All cables of an industrial robot enter through a 400 x 160 x 3 mm connector panel, and this box carries it on the side of the base. Dimensions are from the panel's centre, x across and y up. The panel is held by M5 screws at x ±189, y ±69, and its deepest insert reaches 63 mm behind it. The base has M8 threads at x ±181, y ±35, and five 54 mm cable ways at y −32, at 66 mm pitch about the centre. Round these ways, a 6 mm foam gasket lies in a 4 mm recess of the base. Four M6 earth screws enter the base at y 58, at x −132, −66, 0 and 66. A small board inside needs M3 threads at x 122 ±25, y 42 ±20. Allow for a 200 N pull on a cable, in a dusty hall. 500 a year.

One open tray with its fixing points inside suits a sand casting: aluminium A356, 6 mm walls, 1.2° of draft, widest at the panel so that pattern and core both draw. It is 90 mm deep. That leaves 84 mm inside, 21 mm more than the deepest insert needs, for bending leads.

Solid corners carry the panel's M5 threads, 11 mm deep. The five ways are cast with a slight taper. They are 54 mm wide so that finished plugs pass, and need no machining. Against dust, the box's back squeezes the base's gasket from 6 mm to 4 round the ways, and the panel is bedded on the rim in liquid sealant.

A cast floor isn't flat enough under screw heads. Each M8 hole therefore has a pad 2 mm above the floor, spot-faced 16 mm wide back down to it. A 200 N pull where a cable leaves its plug, about 200 mm out from the base, makes 40 N m, or some 570 N over the 70 mm between screw rows, which is nothing for M8. Earth holes and the board's threads are drilled from the back.

The model, in build123d:

```python
"""Connector box. x and y run from the panel's centre; z = 0 is the box's back, on the base, and the panel lies at z = 90."""

import math
from typing import NamedTuple
from build123d import *

class Eye(NamedTuple):
    """A round end of an outline, by its centre. Other corners are (x, y) or (x, y, fillet radius)."""
    x: float
    y: float
    r: float


class Seat(NamedTuple):
    """A machined bore that begins start under the face, with a lead-in chamfer."""
    at: Plane
    d: float
    depth: float
    start: float = 0
    through: bool = False
    lead: float = 0.8


class Holes(NamedTuple):
    """Drilled holes. kind: clear, blind, tap (blind), tap through, ream (blind) or ream through; head: a counterbore's diameter and depth; fine: a pitch that isn't the coarse one.
    broken: how many of their ends, the mouth first, lie open to the hand and are countersunk."""
    at: Plane
    spots: list
    d: float
    depth: float
    kind: str = "clear"
    head: tuple = ()
    fine: float = 0
    broken: int = 0

    @property
    def pitch(self):
        return self.fine or PITCH[self.d]


class Rim(NamedTuple):
    """The broken edge of a machined face: a circle, an arc of it between two angles, or an outline through corners, which may be that of a window."""
    at: Plane
    d: float = 0
    arc: tuple = (0, 360)
    corners: list = ()
    window: bool = False


def on(x, y, z, way):
    """The plane through a point that looks out along way."""
    normal = {"+X": (1, 0, 0), "-X": (-1, 0, 0), "+Y": (0, 1, 0), "-Y": (0, -1, 0), "+Z": (0, 0, 1), "-Z": (0, 0, -1)}.get(way, way)
    return Plane((x, y, z), x_dir=(0, 1, 0) if normal[0] else (1, 0, 0), z_dir=normal)


def four(x, y):
    return [(x, y), (-x, y), (-x, -y), (x, -y)]


def flipped(spots):
    """The same spots, seen from the other side."""
    return [(x, -y) for x, y in spots]


PITCH = {3: 0.5, 4: 0.7, 5: 0.8, 6: 1, 8: 1.25, 10: 1.5, 12: 1.75, 16: 2}
CLEAR = {3: 3.4, 4: 4.5, 5: 5.5, 6: 6.6, 8: 9, 10: 11, 12: 13.5, 16: 17.5}
TOP, UNDER = on(0, 0, 0, "+Z"), on(0, 0, 0, "-Z")
EDGE_BREAK, HOLE_BREAK = 0.8, 0.5
BOX = (400, 160, 90)
BOX_WALL = 6
BOX_SPOTS = four(189, 69)
BOX_FEET = four(181, 35)
BOX_WAYS, BOX_WAY = [(66 * k, -32) for k in range(-2, 3)], 54  # behind the sockets for the power of J3, J2, J1 and J4, and for the signals; a plug or socket passes each
EARTHS = [(x, 58) for x, _ in BOX_WAYS[:4]]
BOX_PAD, BOX_SPOT_FACE = (34, 26, 8), (16, 2)  # a cast pad under each fixing screw, spot-faced down to the floor
BOARD_AT = (122, 42)
BOARD_SPOTS = four(25, 20)


def outline(corners, grow=0.0):
    """A sketch of straight lines and tangent arcs, anticlockwise through corners and round Eyes."""
    def tangent(a, b):
        run = b[0] - a[0]
        turn = math.atan2(run.Y, run.X) - math.asin((b[1] - a[1]) / run.length)
        return Vector(math.sin(turn), -math.cos(turn))

    def normals(circles):
        return [tangent(a, b) for a, b in zip(circles, circles[1:] + circles[:1])]

    circles = [(Vector(c[0], c[1]), c.r if isinstance(c, Eye) else 0) for c in corners]
    out = normals(circles)
    for k, corner in enumerate(corners):
        mitre = (out[k - 1] + out[k]) / (1 + out[k - 1].dot(out[k]) + 1e-12)
        if isinstance(corner, Eye):
            circles[k] = (circles[k][0], corner.r + grow)
        elif len(corner) == 3:
            r = math.copysign(corner[2], out[k - 1].cross(out[k]).Z)
            circles[k] = (circles[k][0] - mitre * r, r + grow)
        else:
            circles[k] = (circles[k][0] + mitre * grow, 0)
    out = normals(circles)
    with BuildSketch() as sketch:
        with BuildLine():
            for k, (centre, r) in enumerate(circles):
                ahead, next_r = circles[(k + 1) % len(circles)]
                if r:
                    TangentArc(centre + out[k - 1] * r, centre + out[k] * r, tangent=(-out[k - 1].Y, out[k - 1].X))
                Line(centre + out[k] * r, ahead + out[k] * next_r)
        make_face()
    face = sketch.sketch.face()
    return face if face.normal_at().Z > 0 else -face


def turned(profile, at=TOP, mode=Mode.ADD):
    """A profile of (radius, height), revolved about the normal of at."""
    revolve(at.location * (Plane.XZ * outline(profile)), Axis(at.origin, at.z_dir), mode=mode)


def oblong(w, h, r=0.0):
    return [(x, y, r) if r else (x, y) for x, y in four(w / 2, h / 2)]


def block(corners, z0, z1, at=TOP, draft=0.0, mode=Mode.ADD):
    """An outline on at, from z0 to z1, that narrows toward z1 by the draft."""
    face = at.offset(z0) * outline(corners)
    extrude(face if z1 > z0 else -face, abs(z1 - z0), taper=draft, mode=mode)


def pocket(corners, z0, z1, at, draft, r):
    """A cast pocket from z0 to its floor at z1, blended by r."""
    with BuildPart() as hollow:
        block(corners, z0, z1, at, draft)
        fillet(hollow.edges().group_by(Axis(at.origin, at.z_dir * (z1 - z0)))[-1], r)
    return hollow.part


BLIND = ("blind", "tap", "ream")


def drilled_depth(holes):
    """How deep the drill's full diameter goes in a blind hole."""
    return holes.depth + (3 * holes.pitch if holes.kind == "tap" else 2)


def drill_size(holes):
    return round(holes.d - holes.pitch, 2) if "tap" in holes.kind else holes.d - 0.2 * ("ream" in holes.kind)


def hole_shape(holes):
    r, pilot = holes.d / 2, drill_size(holes) / 2
    end = [(0, -holes.depth), (r, -holes.depth)]
    if holes.kind in BLIND:
        deep = drilled_depth(holes)
        end = [(0, -deep - 0.6 * pilot), *([(pilot, -deep), (pilot, -holes.depth), (r, -holes.depth)] if holes.kind == "tap" else [(r, -deep)])]
    mouth = [(r, -holes.head[1]), (holes.head[0] / 2, -holes.head[1]), (holes.head[0] / 2, 1)] if holes.head else [(r, 1)]
    if holes.broken:
        wide = mouth.pop()[0]
        mouth += [(wide, -HOLE_BREAK), (wide + HOLE_BREAK + 1, 1)]
    if holes.broken == 2:
        end = [(0, -holes.depth - 1), (r + HOLE_BREAK + 1, -holes.depth - 1), (r, HOLE_BREAK - holes.depth)]
    with BuildPart() as hole:
        turned([*end, *mouth, (0, 1)])
    return hole.part


def machine(features):
    """Cuts the seats, holes and rims of a list of features."""
    for f in features:
        if isinstance(f, Seat):
            r, top = f.d / 2, -f.start
            mouth = [(r, top - f.lead), (r + f.lead, top), (r + f.lead, top + 0.5)] if f.lead else [(r, top + 0.5)]
            turned([(0, -f.depth - f.through), (r, -f.depth - f.through), *mouth, (0, top + 0.5)], f.at, Mode.SUBTRACT)
        elif isinstance(f, Holes):
            shape = hole_shape(f)
            with Locations(*[f.at.location * Pos(x, y) for x, y in f.spots]):
                add(shape, mode=Mode.SUBTRACT)
        elif isinstance(f, Rim) and f.corners:
            line = f.at * outline(f.corners).outer_wire()
            chamfer([e for e in edges().filter_by(f.at) if line.distance_to(e @ 0.5) < 0.01], EDGE_BREAK)
        elif isinstance(f, Rim):
            r, (start, end) = f.d / 2, f.arc
            corner = outline([(r + 0.5, -EDGE_BREAK - 0.5), (r + 0.5, 0.5), (r - EDGE_BREAK - 0.5, 0.5)])
            revolve(f.at.location * Rot(0, 0, start) * (Plane.XZ * corner), Axis(f.at.origin, f.at.z_dir), end - start, mode=Mode.SUBTRACT)


BOX_RIM = TOP.offset(BOX[2])
BOARD_POSTS = [(BOARD_AT[0] + x, BOARD_AT[1] + y) for x, y in BOARD_SPOTS]
BOX_CLAMPING = [Holes(UNDER, flipped(EARTHS), CLEAR[6], BOX_WALL)]
BOX_CUTS = [Holes(TOP.offset(BOX_WALL + BOX_SPOT_FACE[1]), BOX_FEET, CLEAR[8], BOX_WALL + BOX_SPOT_FACE[1], head=BOX_SPOT_FACE)]
BOX_DRILLED = [Holes(BOX_RIM, BOX_SPOTS, 5, 11, "tap"), *BOX_CLAMPING, Holes(UNDER, flipped(BOARD_POSTS), 3, BOX_WALL, "tap through")]


def connector_box_core():
    w, h, x, y = BOX[0] / 2 - BOX_WALL, BOX[1] / 2 - BOX_WALL, BOX_SPOTS[0][0] - 7, BOX_SPOTS[0][1] - 7
    quarter = [(w, y, 5), (x, y, 6), (x, h, 5)]
    room = [(sx * c[0], sy * c[1], *c[2:]) for sx, sy in four(1, 1) for c in quarter[::sx * sy]]
    with BuildPart() as core:
        add(pocket(room, BOX[2], BOX_WALL, TOP, 1.2, 2))
        for x, y in BOX_FEET:
            block(oblong(*BOX_PAD), 0, BOX_WALL + BOX_SPOT_FACE[1], on(x + math.copysign(4, x), y, 0, "+Z"), 5, Mode.SUBTRACT)
        with Locations(*[(x, y, BOX_WALL / 2) for x, y in BOX_WAYS]):
            Cone(BOX_WAY / 2, BOX_WAY / 2 + 0.5, BOX_WALL)
    return core.part


def connector_box_casting():
    with BuildPart() as part:
        block(oblong(*BOX[:2], 10), BOX[2], 0, draft=1.2)
        add(connector_box_core(), mode=Mode.SUBTRACT)
    return part.part


blank = connector_box_casting()
features = BOX_DRILLED + BOX_CUTS

with BuildPart() as piece:
    add(blank)
    machine(features)

result = piece.part
```
